Two magnetic encoders sit close behind a motor, and its stray field must not disturb them. The part goes between, glued to the front face of an aluminium bearing plate; take that face as zero, forward positive.

A hub 36 mm across stands up through the middle. The housing round it has a 60.5 mm bore. The nearest winding is at 1.2 mm, and so is the end of a 2.5 mm pin at radius 30.1, angle 180°. The motor's leads leave the winding at x 22.5 and go to a plug, 5.1 × 17.8 mm, centred at (31.3, −1.27); both must pass. So must a thermistor, 2.4 × 2 mm, centred at (23, −8), which hangs from the winding down to 0.2 mm. The part bears its own weight, vibration and the pull of the rotor's NdFeB magnets, which turn 4.5 mm ahead of the plate at radius 18 to 20 mm. The motor space is dry. Quantity: 1,500 a year.

The field has to be led aside, so the part must be soft magnetic: DC01 steel, 0.46 mm thick and zinc coated. It is a flat shape, and a laser cuts it without a die.

I cover as much of the plate as fits. The bore is 36.6 mm, 0.3 mm clear of the hub, and the outside 59 mm, 0.75 mm clear of the housing. The sheet overlaps the pin, but at this thickness it stays 0.74 mm below both pin and winding.

The magnets pull the sheet toward the motor, so epoxy holds it by its whole back, 1,540 mm². Even 0.5 T on the 205 mm² that faces the magnets would pull only 20 N. That is 0.013 MPa on the glue, and epoxy on clean zinc holds well over 1 MPa.

The way for leads and plug is a 13 × 18.4 mm window with 2 mm corners. It runs out through the rim, because the plug reaches past the shield's edge. Inside it a strip 2.85 mm wide keeps the ring closed. The thermistor hangs into the window, 0.55 mm clear of its rounded corner.

The part in FreeCAD (millimetres):

```python
"""Magnetic shield."""

import FreeCAD as App
import Part
from FreeCAD import Vector

SHIELD_D, SHIELD_BORE, SHIELD_T = 59, 36.6, 0.46
MOTOR_SOCKET = (17.8, 5.1, 3.5, 7, 2.54, 0.64, 1)  # 2.54 mm socket strip: four pins for each phase, two for the thermistor
MOTOR_AT = (31.3, -MOTOR_SOCKET[4] / 2)
PLUG_L, PLUG_W = MOTOR_SOCKET[:2]
PLUG_PLAY = 0.6
WINDOW_W, WINDOW_R = 13, 2
WINDOW_AT = (MOTOR_AT[0] + (PLUG_W + PLUG_PLAY - WINDOW_W) / 2, MOTOR_AT[1])


def annulus(bore, outside, thickness):
    ring = Part.makeCylinder(outside / 2, thickness)
    return ring.cut(Part.makeCylinder(bore / 2, thickness))


def lead_window(thickness):
    """The way for the motor's leads and their plug through shield and rear plate."""
    length = PLUG_L + PLUG_PLAY
    corner = Vector(WINDOW_AT[0] - WINDOW_W / 2, WINDOW_AT[1] - length / 2, 0)
    window = Part.makeBox(WINDOW_W, length, thickness, corner)
    upright = [e for e in window.Edges if e.BoundBox.ZLength > thickness / 2]
    return window.makeFillet(WINDOW_R, upright)


shield = annulus(SHIELD_BORE, SHIELD_D, SHIELD_T)
shield = shield.cut(lead_window(SHIELD_T))

result = shield
Part.show(result)
```
